Fifty times a year we need the outer-side half of a knee brace's thigh cuff, fitted to one patient's 170 mm liner, which also carries an electronics case and electrodes. With the origin on the cuff's axis at the lower rim (x to the other leg, y rearward, z up), the other half, 150 mm tall, brings 11 mm snap tongues at z 9 in front and 139 behind, a pocket in front at z 141, rear beads of 4.8 mm and windows about 105 mm high; an arm wall of radius 85–90 joins below with 2 mm dowels at ±24° and 2.2 mm screws at ±49°, bringing 67 N and 13.9 N m. The case slides down on 2.8 mm tabs, 79.4 mm wide, from x −90.3 outward, with M3 screws at y ±31, z 128; 22 × 36 mm cushions sit 17° rearward at z 112 (long side level) and 23° forward at z 121 (upright), an 8 mm charging socket 23° forward at z 66, 20 mm straps at z 16 and 134, and the calf cuff's rear edge swings up to z 2.

This half carries rails, bosses and recesses on a curved wall made for one leg, so it is printed in PLA, standing on a rim.

Two 4 mm rails stand 80 mm apart inside, giving the 79.4 mm tabs 0.3 mm a side. Their lips reach 3 mm inward and start at x −93.5, so 2.8 mm tabs slide behind them. Each rail also has a long slot. Two 9.5 mm bosses take M3 inserts, and their bevelled edges let the case ride up on them.

Inside, flat recesses of 22.6 × 36.6 mm seat the cushions, each with a 7 mm hole for its lead. The charging socket is sunk so that its flange lies below the bore.

The 5 mm wall matches the arm's. One snap tongue and two pockets alternate with the other half's, so neither half can shift forward or back against the other. A 13 mm arch behind the knee keeps this rim 11 mm above the calf cuff's rear edge at the deepest bend.

CAD program (build123d, mm):

```python
"""Outer thigh shell."""

import functools
from math import cos, hypot, radians, sin, sqrt
from typing import NamedTuple
from build123d import *

BASE = (Align.CENTER, Align.CENTER, Align.MIN)
TOP = (Align.CENTER, Align.CENTER, Align.MAX)
INNER, OUTER = 1, -1  # the sides of the leg, as signs of x
FRONT, REAR = -1, 1  # the seams, as signs of y
PLAY, LEAD_IN = 0.3, 0.5  # between printed faces that slide together


class Cuff(NamedTuple):
    radius: float
    wall: float
    height: float
    front_window: tuple  # half width and half height of the oval
    rear_window: tuple
    slot_angle: float  # of the strap slots, from the hinge axis
    slot_inset: float  # from a rim to the middle of a slot
    barb: float  # height of the seam keys' barbs: the stiffer cuff has the lower ones

    @property
    def bore(self):
        return self.radius - self.wall

    @property
    def seam_y(self):
        return self.radius - self.wall / 2


class Arm(NamedTuple):
    way: int  # 1 runs up from the knee, -1 down
    length: float  # from the knee axis to the cuff
    radius: float  # outside of the yoke at the cuff
    lean: float  # of the yoke toward the leg, at the neck
    arch: tuple  # the yoke's edge from the neck to the tip, as (half width, distance from the cuff)
    head_d: float
    head_x: float  # the head's face toward the knee
    neck_w: float
    neck_t: float
    blend_r: float
    lug_angle: float  # of the screws, from the hinge axis
    lug_h: float
    dowel_angles: tuple
    clip: float  # from the knee axis to the cable clip

    @property
    def neck(self):
        """From the knee axis to where the head's blends end."""
        return sqrt((self.head_d / 2 + self.blend_r) ** 2 - (self.neck_w / 2 + self.blend_r) ** 2)

    @property
    def clip_x(self):
        """The yoke's outer face at the cable clip."""
        return self.radius - self.lean * (self.length - self.clip) / self.arch[0][1]


class Screw(NamedTuple):
    """An ISO 10642 countersunk screw in a heat-set insert."""
    d: float
    clear: float
    head_d: float
    key: float

    @property
    def insert_d(self):
        return self.d + 1


THIGH = Cuff(radius=90, wall=5, height=150, front_window=(61.5, 52.5), rear_window=(64, 53), slot_angle=39, slot_inset=16, barb=2)
CALF = Cuff(radius=68.5, wall=6, height=120, front_window=(47.5, 40), rear_window=(50, 40.5), slot_angle=40, slot_inset=15, barb=1.2)
WINDOW_FLARE, WINDOW_LAND = 4.5, 1
SKIN_BEVEL = 0.5
RELIEF_W, RELIEF_H = 90, 13  # the thigh's lower rim is arched behind the knee, clear of the calf's at the deepest bend
RIM_BEVELS, RIM_BEVEL_SPAN = (0.8, 2), 34  # inside and outside on those two rims; the calf's between its yokes' tips
VENT_BEVEL = 1.6
SLOT_W, SLOT_H = 12, 23  # for 20 mm webbing
RAIL_REACH, RAIL_SPAN, RAIL_T, LIP_W, LIP_T = 97, 88, 4, 3, 3.5
RAIL_SLOT_X, RAIL_SLOT_W, RAIL_SLOT_L = 84.5, 5, 140
BEAD_D, BEAD_ROOM, BEAD_NECK, BEAD_SEAT, BEADS = 4.8, 3.5, 4, 2, ((14, 20), (130, 145))
KEY_L, KEY_W, KEY_PLAY, KEY_ROOM = 12, 11, 0.2, 0.6
KEY_DEPTHS = {FRONT: (-1.2, 1.2), REAR: (0.3, 2)}  # of a key's back and face, from the side of the wall in which it lies
BARB_AT, BARB_LAND, KEY_TIP = 4, 1, 1.2
ARM_T = 5
CUP_X, CUP_T, HINGE_GAP = 62.5, 13.8, 5.2
UPPER = Arm(way=1, length=94, radius=THIGH.radius, lean=2, head_d=47, head_x=CUP_X + CUP_T + HINGE_GAP, neck_w=17, neck_t=6, blend_r=8,
            lug_angle=49, lug_h=8, dowel_angles=(-24, 24), clip=64,
            arch=((8.5, 60), (11.5, 49), (17.5, 39), (27.5, 29), (40, 20), (60, 10.5), (75, 4.5), (87, 1.2)))
LOWER = Arm(way=-1, length=113, radius=CALF.radius - 1, lean=0, head_d=56, head_x=CUP_X, neck_w=20, neck_t=5, blend_r=12,
            lug_angle=57, lug_h=6.2, dowel_angles=(-24, 0, 24), clip=84,
            arch=((10, 72), (13, 55), (17, 45), (22.5, 35), (30, 25), (39, 16), (48, 9.5), (56, 5.5), (66, 2)))
DOWEL_D, DOWEL_L, GLUE_GAP = 2, 16, 0.1  # ISO 2338
M3 = Screw(d=3, clear=3.4, head_d=6.72, key=2)
INSERT_HOLE_L = 7
TAPPING_PILOT = 1.8
LUG_PILOT_L = 11
CASE_X, CASE_SHIFT, CASE_Z = THIGH.radius + PLAY, 4.5, 52  # its floor, and its middle behind the rails' and above the cuff's lower rim
TABS_Y = (-44, 32, 76)
CASE_SCREW_SPAN, CASE_BOSS_D, CASE_BOSS_BEVEL = 62, 9.5, 0.8
CUSHION, CUSHION_SINK, LEAD_HOLE_D, LEAD_DROP = (22, 36, 8), 0.3, 7, 9  # foam under each electrode, with a hole for its plug
THIGH_PAD = (163, 112, -90)
EMG_AT = (203, 121, 0)
CHARGER_AT, CHARGER_D, CHARGER_L, CHARGER_FLANGE, CHARGER_SINK = (203, 66), 8, 4, (10, 1), 1.6  # magnetic charging socket


def polar(radius, angle):
    return radius * cos(radians(angle)), radius * sin(radians(angle))


def radial(angle, z=0, radius=0):
    """An upright plane that faces away from the leg, at an angle from +x."""
    return Plane(origin=(*polar(radius, angle), z), x_dir=(*polar(1, angle + 90), 0), z_dir=(*polar(1, angle), 0))


def level(z, way):
    """A horizontal plane that faces up (1) or down (-1)."""
    return Plane(origin=(0, 0, z), x_dir=(1, 0, 0), z_dir=(0, 0, way))


def mouths(part, cuff, *radii):
    """The edges round the openings in those faces of a cuff's wall that have these radii."""
    walls = [face for face in part.faces().filter_by(GeomType.CYLINDER) if face.area > cuff.radius * cuff.height]
    edges = [edge for face in walls for wire in face.inner_wires() for edge in wire.edges()]
    return [edge for edge in edges if round(hypot((edge @ 0.5).X, (edge @ 0.5).Y), 1) in radii]


def dowel_places(arm, side):
    return [(side * x, y) for x, y in (polar(arm.radius - ARM_T / 2, angle) for angle in arm.dowel_angles)]


def lug_places(arm, side):
    """A screw toward each seam; the inner lower arm has the rear one only."""
    angles = (arm.lug_angle,) if arm is LOWER and side == INNER else (-arm.lug_angle, arm.lug_angle)
    return [(side * x, y) for x, y in (polar(arm.radius - ARM_T / 2, angle) for angle in angles)]


def rim(cuff):
    """The rim of a shell that meets its arm, facing out of the shell."""
    return level(0, -1) if cuff is THIGH else level(cuff.height, 1)


def seam_keys(cuff):
    """Each key's seam, the side that bears it, and its plane: x the way it goes in, y into the wall.
    Front keys lie on the leg's side of the wall and rear keys in its outer face; their bearers alternate, so that neither half can shift.
    The arched band behind the knee has its bead only."""
    low = (cuff.height / 2 - cuff.front_window[1] - WINDOW_FLARE) / 2
    keys = [(FRONT, INNER, 0, low), (FRONT, OUTER, 0, cuff.height - low)]
    if cuff is THIGH:
        keys += [(REAR, INNER, -BEAD_SEAT, BEADS[-1][1] - KEY_W / 2 - LEAD_IN)]
    else:
        keys += [(REAR, OUTER, 0, low), (REAR, INNER, 0, cuff.height - low - RIM_BEVELS[1] / 2)]
    for seam, bearer, x, z in keys:
        yield seam, bearer, Plane(origin=(x, cuff.radius if seam == REAR else -cuff.bore, z), x_dir=(-bearer, 0, 0), z_dir=(0, 0, bearer))


def cushion_seat(cuff, angle, z, turn):
    """The flat floor of a cushion's recess, facing the leg."""
    return radial(angle, z, cuff.bore + CUSHION_SINK).location * Rot(Z=turn) * Rot(Y=180)


CASE_PLANE = Plane(origin=(-CASE_X, CASE_SHIFT, CASE_Z), x_dir=(0, -1, 0), z_dir=(-1, 0, 0))
CHARGER_PLANE = radial(*CHARGER_AT, THIGH.bore + CHARGER_SINK)
CASE_SCREWS = [(CASE_SHIFT + side * CASE_SCREW_SPAN / 2, TABS_Y[-1]) for side in (-1, 1)]


def window(cuff, way, half_w, half_h):
    """An oval opening in front (-1) or behind (1): square to the outer face for a short land, then flared toward the skin above and below."""
    outside, land, inside = cuff.radius + WINDOW_LAND / 2, cuff.radius - WINDOW_LAND, cuff.bore - WINDOW_LAND / 4

    def oval(radius, rise, flat_at=None):
        """Wrapped on a cylinder, or flat at a distance from the leg's axis."""
        width = half_w * max(radius, land) / cuff.radius
        points = [(width * x, way * (flat_at or sqrt(radius ** 2 - (width * x) ** 2)), cuff.height / 2 + (half_h + rise) * z)
                  for x, z in (polar(1, angle) for angle in range(90, 450, 10))]
        return Wire(Edge.make_spline(points, periodic=True, parameters=list(range(len(points) + 1))))

    return Solid.make_loft([oval(outside, 0, outside + 1), oval(outside, 0), oval(land, 0), oval(inside, WINDOW_FLARE), oval(inside, WINDOW_FLARE, cuff.wall)], ruled=True)


def key_outline(cuff, seam):
    """A seam key from above: a tongue whose barb is ramped both ways, gently to go in and at 45 degrees to come out. The half shells are its spring."""
    back, face = KEY_DEPTHS[seam]
    heel = -round(sqrt(cuff.bore ** 2 - (cuff.bore + back) ** 2)) - 1 if seam == FRONT else -BEAD_SEAT - BEAD_ROOM - 1 if cuff is THIGH else -1
    crest, tip = BARB_AT + cuff.barb, back + LEAD_IN
    with BuildSketch(mode=Mode.PRIVATE) as key:
        Polygon((heel, back), (crest, back), (KEY_L, tip), (KEY_L, tip + KEY_TIP), (crest + BARB_LAND, face + cuff.barb), (crest, face + cuff.barb),
                (BARB_AT, face), (heel, face), align=None)
    return key.sketch


def catch_outline(cuff, seam):
    """The pocket that takes a key, with a lead-in at its mouth and a groove for the barb."""
    floor, edge, end = KEY_DEPTHS[seam][1] + KEY_PLAY, BARB_AT - KEY_PLAY / 2, KEY_L + KEY_ROOM
    with BuildSketch(mode=Mode.PRIVATE) as pocket:
        Polygon((0, -cuff.wall), (end, -cuff.wall), (end, floor), (edge + cuff.barb + BARB_LAND + KEY_ROOM, floor + cuff.barb), (edge + cuff.barb, floor + cuff.barb),
                (edge, floor), (2 * LEAD_IN, floor), (0, floor + LEAD_IN), align=None)
    return pocket.sketch


def bead_outline(side):
    """The thigh's rear seam from above: the inner shell's round bead on a short neck, or the hollow seat for it on the outer shell."""
    with BuildSketch(mode=Mode.PRIVATE) as bead:
        with Locations((side * (BEAD_ROOM + 1), THIGH.seam_y)):
            Rectangle(BEAD_ROOM + 1 - BEAD_SEAT * (side == OUTER), BEAD_NECK, align=(Align.MAX if side == INNER else Align.MIN, Align.CENTER))
        with Locations((0, THIGH.seam_y)):
            Circle(BEAD_D / 2, mode=Mode.ADD if side == INNER else Mode.SUBTRACT)
    return bead.sketch


def half_shell(cuff, arm, side, vents=None):
    """Half a cuff, cut through its two windows, with its slots, vents, seams and the holes for its arm."""
    middle = 0 if side == INNER else 180
    with BuildPart() as shell:
        Cylinder(cuff.radius, cuff.height, rotation=(0, 0, middle + 180), align=BASE)
        Cylinder(cuff.bore, cuff.height, rotation=(0, 0, middle + 180), align=BASE, mode=Mode.SUBTRACT)
        free_rim = shell.faces().sort_by(Axis.Z)[-1 if cuff is THIGH else 0]
        chamfer(free_rim.inner_wires()[0].edges(), SKIN_BEVEL)

        # Behind the knee the thigh's rim is arched, and both rims are bevelled
        if cuff is THIGH:
            with BuildSketch(Plane.XZ):
                with BuildLine():
                    arch = SagittaArc((-RELIEF_W / 2, 0), (RELIEF_W / 2, 0), RELIEF_H)
                    Line(arch @ 0, arch @ 1)
                make_face()
            extrude(amount=-cuff.radius - 1, mode=Mode.SUBTRACT)
            for radius, bevel in zip((cuff.bore, cuff.radius), RIM_BEVELS):
                chamfer([edge for edge in shell.edges().filter_by(GeomType.BSPLINE) if abs(hypot((edge @ 0.5).X, (edge @ 0.5).Y) - radius) < PLAY], bevel)
        else:
            with BuildSketch(Plane.XZ.rotated((0, 0, 90 - RIM_BEVEL_SPAN / 2))):
                for radius, bevel in zip((cuff.bore, cuff.radius), RIM_BEVELS):
                    with Locations((radius, cuff.height)):
                        RegularPolygon(bevel, 4)
            revolve(axis=Axis.Z, revolution_arc=RIM_BEVEL_SPAN, mode=Mode.SUBTRACT)

        add([window(cuff, FRONT, *cuff.front_window), window(cuff, REAR, *cuff.rear_window)], mode=Mode.SUBTRACT)
        split(bisect_by=Plane.YZ, keep=Keep.TOP if side == INNER else Keep.BOTTOM)

        # Four strap slots and the vents, with broken edges
        levels = (cuff.slot_inset, cuff.height - cuff.slot_inset)
        with BuildSketch(*[radial(middle + turn, z) for turn in (-cuff.slot_angle, cuff.slot_angle) for z in levels]):
            SlotOverall(SLOT_H, SLOT_W, rotation=90)
        extrude(amount=cuff.radius + 1, mode=Mode.SUBTRACT)
        if vents:
            add(vents, mode=Mode.SUBTRACT)
        chamfer(mouths(shell.part, cuff, cuff.radius, cuff.bore if vents else cuff.radius), VENT_BEVEL)

        # The thigh's rear seam: a bead in each band, the upper one under a notch
        if cuff is THIGH:
            with Locations((0, cuff.seam_y)):
                Box(2 * BEAD_ROOM, 2 * cuff.wall, cuff.height, align=BASE, mode=Mode.SUBTRACT)
            for foot, top in BEADS:
                with BuildSketch(Plane.XY.offset(foot)):
                    add(bead_outline(side))
                extrude(amount=top - foot)

        # Keys and their catches
        for seam, bearer, plane in seam_keys(cuff):
            with BuildSketch(plane):
                add(key_outline(cuff, seam) if side == bearer else catch_outline(cuff, seam))
            if side == bearer:
                extrude(amount=KEY_W / 2, both=True)
            else:
                extrude(amount=KEY_W / 2 + LEAD_IN, both=True, mode=Mode.SUBTRACT)

        # Holes for the arm's dowels and screws
        with Locations(rim(cuff)):
            with Locations(*dowel_places(arm, side)):
                Hole((DOWEL_D + GLUE_GAP) / 2, DOWEL_L / 2)
            with Locations(*lug_places(arm, side)):
                Hole(TAPPING_PILOT / 2, LUG_PILOT_L)
    return shell.part


def cushion_recess(cuff, place, through):
    """The recess for an electrode's cushion, and behind it, if asked for, a hole that passes the plug."""
    with BuildPart(mode=Mode.PRIVATE) as recess:
        with Locations(cushion_seat(cuff, *place)):
            Box(CUSHION[0] + 2 * PLAY, CUSHION[1] + 2 * PLAY, cuff.wall, align=BASE)
            if through:
                with Locations((0, -LEAD_DROP)):
                    Cylinder(LEAD_HOLE_D / 2, cuff.wall - CUSHION_SINK / 2, align=TOP)
    return recess.part


@functools.cache
def make_outer_thigh_shell():
    blank, recesses = half_shell(THIGH, UPPER, OUTER), [cushion_recess(THIGH, place, True) for place in (THIGH_PAD, EMG_AT)]
    with BuildPart() as shell:
        # Two rails, each with a lip and a long slot
        with BuildSketch():
            with Locations((-RAIL_REACH, RAIL_SPAN / 2)):
                Rectangle(RAIL_REACH, RAIL_T, align=(Align.MIN, Align.MAX))
                Rectangle(LIP_T, RAIL_T + LIP_W, align=(Align.MIN, Align.MAX))
            mirror(about=Plane.XZ)
        extrude(amount=THIGH.height)
        with Locations((-RAIL_SLOT_X, 0, THIGH.height / 2)):
            Box(RAIL_SLOT_W, RAIL_SPAN, RAIL_SLOT_L, mode=Mode.SUBTRACT)
        with BuildSketch(CASE_PLANE):  # two bosses for the case's screws, bevelled so that it rides up on them
            with Locations(*CASE_SCREWS):
                Circle(CASE_BOSS_D / 2)
        extrude(amount=-3 * THIGH.wall)
        chamfer(shell.edges().filter_by(GeomType.CIRCLE).group_by(Axis.X)[0], CASE_BOSS_BEVEL)
        Cylinder(THIGH.radius - 1, THIGH.height, align=BASE, mode=Mode.SUBTRACT)
        add(blank)
        with Locations(CASE_PLANE):
            with Locations(*CASE_SCREWS):
                Hole(M3.insert_d / 2, INSERT_HOLE_L)

        # Seats for the cushions of the pad and the muscle sensor, and for the charging socket, which faces the leg
        add(recesses, mode=Mode.SUBTRACT)
        with Locations(CHARGER_PLANE):
            Cylinder((CHARGER_FLANGE[0] + PLAY) / 2, THIGH.wall, align=TOP, mode=Mode.SUBTRACT)
            Cylinder((CHARGER_D + PLAY) / 2, CHARGER_L, align=BASE, mode=Mode.SUBTRACT)
    return shell.part


result = make_outer_thigh_shell()
```
